Carry handles on a rig's sheet-metal housings would tear or dent the thin walls if their screws pulled on the sheet alone. A piece is needed on the inside of the wall, under the screw heads.

- Wall: flat steel sheet, 2 mm thick.
- Handle: outside the wall, with two M6 threaded ends 96 mm apart. The screws come from inside, and their heads are 10 mm across.
- Load: up to 150 N on a handle, and twice that when it is snatched.
- Damp air inside the housings.
- 180 a year.

One strip under both screws works better than two washers, because it also stops the wall from folding between them. It is laser cut from 3 mm S235, half as thick again as the wall, and zinc plated against the damp.

The strip measures 116 x 24 mm. That carries it 10 mm past each screw's centre, and spreads the pull from two 10 mm heads over some 2,700 mm² of wall. Two 6.6 mm holes lie 96 mm apart and give the M6 screws 0.6 mm of play to find the handle's threads.

All corners are rounded to 3 mm, so that they neither mark the wall nor cut the wires inside. The strip is symmetrical and can't be fitted wrongly.

The part in OpenSCAD (millimetres):

```openscad
// Handle backing.

$fn = 96;

SIDES = [-1, 1];  // the strip's two ends, along x
handle_span = 96;
length = handle_span + 20;
width = 24;
thickness = 3;
corner_radius = 3;
hole_d = 6.6;
eps = 0.01;

module rectangle(length, width, radius) {
    offset(r = radius)
        square([length - 2 * radius, width - 2 * radius], center = true);
}

difference() {
    linear_extrude(thickness)
        rectangle(length, width, corner_radius);  // spreads a handle's load over the sheet
    for (s = SIDES)
        translate([s * handle_span / 2, 0, -eps])
            cylinder(d = hole_d, h = thickness + 2 * eps);
}
```
